Design the wall-mounted body of a fire alarm panel, 4,000 a year, for dry rooms. Datum: centre of its rear plane; x right, y up, z forward, mm.

- **Wall:** uneven; 5.5 screws, 11 heads; one person hangs it. Total 8.2 kg.
- **Floor:** two batteries side by side, each 151 × 65 × 94 high, centred at z 35.5.
- **Top:** seven PG16 glands, 33 locknuts, pitch 49, z 20. Only x 147 starts open.
- **Cover:** inside x ±178.8, y −150 to 159.2, face z 95.8. Its hook fills z 82–83.2 down to y 152.4. M4 screws from below: x ±160, z 84.
- **M3 standoffs:** (−137.5,103.5), (−31.5,103.5), (60.5,103.5), (−31.5,−14.5).
- **M4 standoffs:** x −137.5 and 60.5, y −14.5 and 65.5; together they take 100 N backwards.
- **M3 studs:** (96,45.5), (162,−39.5), (127,86), (167,86).
- **M4 studs:** (±70,−41.8), (±23.5,128), (±80.5,128), (102,82), (85,68), (82,96).

Press-in fasteners. No cabinet-sized tooling.

With no large tool allowed, the box is 1.2 mm DC01 steel: turret punched, bent five times, welded at the corners and powder coated. It is 350 × 300 mm, so its floor meets the cover's lower rim at y −150.

The top wall turns up into a lip for the cover's hook. The lip leans back 6° and ends 1 mm in front of the hook and 1 mm below the cover's rim. The side walls rise in front of its ends to close the corners, and their front edges at z 95.8 stop the cover. Pips 3.3 mm high centre it within 0.5 mm each side.

Six of the 23 mm entries are cut 0.2 mm wide except for two 1.5 mm bridges, so they stay shut until knocked out. Dimples 3 mm deep hold the back off an uneven wall, and their 14 mm floors take the 11 mm heads. A keyhole lets one person hang the box. Floor ribs stand 1.2 mm beyond the batteries' outer ends.

CAD program (FreeCAD, mm):

```python
"""Back box."""

from math import cos, radians, sin, sqrt, tan
import FreeCAD as App
import Part
from FreeCAD import Vector

T, BEND_R = 1.2, 1.2
SEAM = 0.3  # the corners are welded and dressed before coating; their gaps and bend reliefs are left open here
COVER_H = 311.6
FACE_Z = 97
TOP_RIM = 15
COVER_PLAY = 1  # the screws draw the cover up against the floor; undone, it drops this far onto the lip
COVER_SCREW_X = (-160, 160)
COVER_SCREW_Z = 84
BOX_W, BOX_H, BOX_D, FLOOR_D = 350, 300, FACE_Z - T, 94
COVER_Y = (COVER_H - BOX_H) / 2 - T
HOOK_PLAY, LIP_LEAN = 1, 6  # the lip leans back to the hook; the play leaves room for the coats and the scatter of the bends
LIP_Y, LIP_Z = COVER_Y + COVER_H / 2 - T - COVER_PLAY, FACE_Z - TOP_RIM + T + HOOK_PLAY + T / 2  # the middle of its edge
LIP_ROOT = LIP_Z + (LIP_Y - (BOX_H - T) / 2) * tan(radians(LIP_LEAN))
HORN_Z, HORN_CHAMFER = LIP_ROOT + T / 2, 1.5  # horns of the side walls close the corners in front of the lip
PIP_D, PIP_H, PIP_Y, PIP_Z = 3, 3.3, (-120, 120), 88.5  # pips on the side walls centre the cover within 0.5
ENTRY_D, ENTRY_PITCH, ENTRY_Z = 23, 49, 20  # for PG16 cable glands (DIN 40430, 22.5 over the thread) and their 33 mm locknuts
*KNOCKOUT_X, MAINS_ENTRY_X = [ENTRY_PITCH * i for i in range(-3, 4)]
KNOCKOUT_CUT, BRIDGE_W = 0.2, 1.5  # each slug is cut through but for two bridges
KNOCKOUT_STEP = 0.4  # the punch presses it back to this depth, not flush
WALL_HOLES, KEYHOLE = [(x, y) for x in (-100, 100) for y in (-127, 127)], (0, 123)
DIMPLE_D, DIMPLE_H, WALL_HOLE_D = 14, 3, 6.2  # for wall screws to 5.5, with heads to 11
KEY_DIMPLE_D, KEYHOLE_D, KEYHOLE_RISE = 26, 12, 10
RIB_X, RIB_L, RIB_W, RIB_H = 155.8, 30, 4, 1.5  # floor ribs beside the batteries
FASCIA = (-38.5, 25.5)
M3_STANDOFF_D = 4.2
M4_STANDOFF_D = 7.1
FIELD_Y = 78
PILLAR_X = 99
PILLAR_Y = 40
PILLARS = [(x, y) for x in (-PILLAR_X, PILLAR_X) for y in (-PILLAR_Y, PILLAR_Y)]
BOARD_SCREWS = [(-PILLAR_X, FIELD_Y), (PILLAR_X, FIELD_Y), (7, -PILLAR_Y), (7, FIELD_Y)]
SUPPLY_AT = (129, 3)
SUPPLY_HOLES = [(-33, 42.5), (33, -42.5)]
MAINS_AT = (MAINS_ENTRY_X, 86)
MAINS_HOLES = [(-20, 0), (20, 0)]
EARTH_STUDS = [(102, 82), (85, 68), (82, 96)]
BARS = [(-52, 128), (52, 128)]
BAR_FIXING = 57
BATTERY = (151, 94, 65)
BATTERY_Z = 35.5
FLOOR_Y = T - BOX_H / 2
BATTERY_TOP = FLOOR_Y + BATTERY[1]
RETAINER_X = (-70, 70)
RETAINER_HOLE = 13


def shifted(origin, points):
    return [(origin[0] + x, origin[1] + y) for x, y in points]


def row(places, count, pitch):
    return [(x + (i - (count - 1) / 2) * pitch, y) for x, y in places for i in range(count)]


STANDOFFS, PILLAR_STANDOFFS = shifted(FASCIA, BOARD_SCREWS), shifted(FASCIA, PILLARS)
SUPPLY_STUDS, MAINS_STUDS, BAR_STUDS = shifted(SUPPLY_AT, SUPPLY_HOLES), shifted(MAINS_AT, MAINS_HOLES), row(BARS, 2, BAR_FIXING)
RETAINER_STUDS = [(x, BATTERY_TOP + RETAINER_HOLE) for x in RETAINER_X]
BACK_HOLES = [(MAINS_STUDS + SUPPLY_STUDS, 3), (RETAINER_STUDS + EARTH_STUDS + BAR_STUDS, 4), (STANDOFFS, M3_STANDOFF_D),
              (PILLAR_STANDOFFS, M4_STANDOFF_D), (WALL_HOLES, WALL_HOLE_D), (shifted(KEYHOLE, [(0, -KEYHOLE_RISE / 2)]), KEYHOLE_D)]


def embossed(body, places, direction, tip_d, height):
    """Hollow cones pressed out of the sheet, from places on its outer face."""
    out = Vector(*direction)
    for place in places:
        at = Vector(*place)
        body = body.fuse(Part.makeCone(tip_d / 2 + height, tip_d / 2, height, at, out))
        body = body.cut(Part.makeCone(tip_d / 2 + height, tip_d / 2, height, at - out * T, out))
    return body


def trough(width, length, z):
    """Block standing on z, centred in x and y."""
    return Part.makeBox(width, length, BOX_D, Vector(-width / 2, -length / 2, z))


def round_bottom(block, radius):
    """Round the two bottom edges along y."""
    bottom = block.BoundBox.ZMin
    edges = [e for e in block.Edges if e.BoundBox.ZMax < bottom + 1 and e.BoundBox.YLength > 1]
    return block.makeFillet(radius, edges)


def profile(points, start, width):
    """Outline of (y, z) points, extruded along x from start."""
    corners = [Vector(start, *point) for point in points]
    return Part.Face(Part.makePolygon(corners + corners[:1])).extrude(Vector(width, 0, 0))


def slot(length, width, height):
    """Slot along y, centred on the origin and extruded upwards."""
    r = width / 2
    s = length / 2 - r
    curves = [
        Part.Arc(Vector(r, s, 0), Vector(0, s + r, 0), Vector(-r, s, 0)),
        Part.LineSegment(Vector(-r, s, 0), Vector(-r, -s, 0)),
        Part.Arc(Vector(-r, -s, 0), Vector(0, -s - r, 0), Vector(r, -s, 0)),
        Part.LineSegment(Vector(r, -s, 0), Vector(r, s, 0)),
    ]
    return Part.Face(Part.Wire([c.toShape() for c in curves])).extrude(Vector(0, 0, height))


x, y = BOX_W / 2, BOX_H / 2
relief = T + BEND_R

# back and side walls
inside = round_bottom(trough(BOX_W - 2 * T, 2 * BOX_H, T), BEND_R)
sides = round_bottom(trough(BOX_W, BOX_H - 2 * (T + SEAM), 0), T + BEND_R).cut(inside)
for k in (-y, y):
    sides = sides.cut(Part.makeBox(2 * BOX_W, 2 * relief, relief, Vector(-BOX_W, k - relief, 0)))

# back, floor and top with its lip; top and bottom close over the edges of the sides
lean = radians(LIP_LEAN)
mitre = T / 2 * (1 + sin(lean)) / cos(lean)
lip_y, lip_z = T / 2 * sin(lean), T / 2 * cos(lean)
outer = [(-y, 0), (y, 0), (y - T, LIP_ROOT + mitre)]
inner = [(T - y, T), (y - T, T), (y, LIP_ROOT - mitre)]
upright = profile([
    (-y, FLOOR_D), outer[0], outer[1], inner[2],
    (LIP_Y - lip_y, LIP_Z - lip_z), (LIP_Y + lip_y, LIP_Z + lip_z),
    outer[2], inner[1], inner[0], (T - y, FLOOR_D),
], -x, BOX_W)
for corners, radius in ((outer, T + BEND_R), (inner, BEND_R)):
    bends = []
    for corner in corners:
        middle = Vector(0, *corner)
        bends.append(min(upright.Edges, key=lambda e: e.CenterOfMass.distanceToPoint(middle)))
    upright = upright.makeFillet(radius, bends)
for k in (-x, x):
    upright = upright.cut(Part.makeBox(2 * relief, 2 * BOX_H, relief, Vector(k - relief, -BOX_H, 0)))

body = sides.fuse(upright).removeSplitter()

# horns and pips on the side walls
for side in (-1, 1):
    horn = profile([
        (0, HORN_Z + SEAM), (LIP_Y, HORN_Z + SEAM), (LIP_Y, BOX_D - HORN_CHAMFER),
        (LIP_Y - HORN_CHAMFER, BOX_D), (0, BOX_D),
    ], side * (BOX_W - T) / 2 - T / 2, T)
    body = body.fuse(horn).removeSplitter()
    body = embossed(body, [(side * x, k, PIP_Z) for k in PIP_Y], (side, 0, 0), PIP_D, PIP_H)

# knockouts and the open mains entry
for k in (*KNOCKOUT_X, MAINS_ENTRY_X):
    body = body.cut(Part.makeCylinder(ENTRY_D / 2, T, Vector(k, y, ENTRY_Z), Vector(0, -1, 0)))


def on_slug(px, pz):
    return Vector(px, y - KNOCKOUT_STEP, pz)


hole_r, slug_r, b = ENTRY_D / 2, ENTRY_D / 2 - KNOCKOUT_CUT, BRIDGE_W / 2
hole_z, slug_z = sqrt(hole_r**2 - b**2), sqrt(slug_r**2 - b**2)  # the ends of the bridges
curves = [
    Part.Arc(on_slug(b, -slug_z), on_slug(slug_r, 0), on_slug(b, slug_z)),
    Part.LineSegment(on_slug(b, slug_z), on_slug(b, hole_z)),
    Part.Arc(on_slug(b, hole_z), on_slug(0, hole_r), on_slug(-b, hole_z)),
    Part.LineSegment(on_slug(-b, hole_z), on_slug(-b, slug_z)),
    Part.Arc(on_slug(-b, slug_z), on_slug(-slug_r, 0), on_slug(-b, -slug_z)),
    Part.LineSegment(on_slug(-b, -slug_z), on_slug(-b, -hole_z)),
    Part.Arc(on_slug(-b, -hole_z), on_slug(0, -hole_r), on_slug(b, -hole_z)),
    Part.LineSegment(on_slug(b, -hole_z), on_slug(b, -slug_z)),
]
slug = Part.Face(Part.Wire([c.toShape() for c in curves])).extrude(Vector(0, -T, 0))
for k in KNOCKOUT_X:
    body = body.fuse(slug.translated(Vector(k, 0, ENTRY_Z)))

# dimples stand the box off the wall
for places, d in ((WALL_HOLES, DIMPLE_D), ([KEYHOLE], KEY_DIMPLE_D)):
    body = embossed(body, [(*at, 0) for at in places], (0, 0, -1), d, DIMPLE_H)

# battery ribs and holes for the bushes in the floor
rib = slot(RIB_L + 2 * RIB_H, RIB_W + 2 * RIB_H, T + RIB_H)
rib = rib.makeChamfer(RIB_H, [e for e in rib.Edges if e.BoundBox.ZMin > T])
rib = rib.rotated(Vector(0, 0, 0), Vector(1, 0, 0), -90)
for k in (-RIB_X, RIB_X):
    placed = rib.translated(Vector(k, FLOOR_Y - T, BATTERY_Z))
    body = body.fuse(placed).cut(placed.translated(Vector(0, -T, 0)))
for s in COVER_SCREW_X:
    body = body.cut(Part.makeCylinder(M4_STANDOFF_D / 2, T, Vector(s, FLOOR_Y, COVER_SCREW_Z), Vector(0, -1, 0)))

# holes in the back
for places, d in BACK_HOLES:
    for at in places:
        body = body.cut(Part.makeCylinder(d / 2, 2 * DIMPLE_H, Vector(*at, -DIMPLE_H)))
body = body.cut(
    slot(KEYHOLE_RISE + WALL_HOLE_D, WALL_HOLE_D, 2 * DIMPLE_H).translated(Vector(*KEYHOLE, -DIMPLE_H))
)

result = body.removeSplitter()
Part.show(result)
```
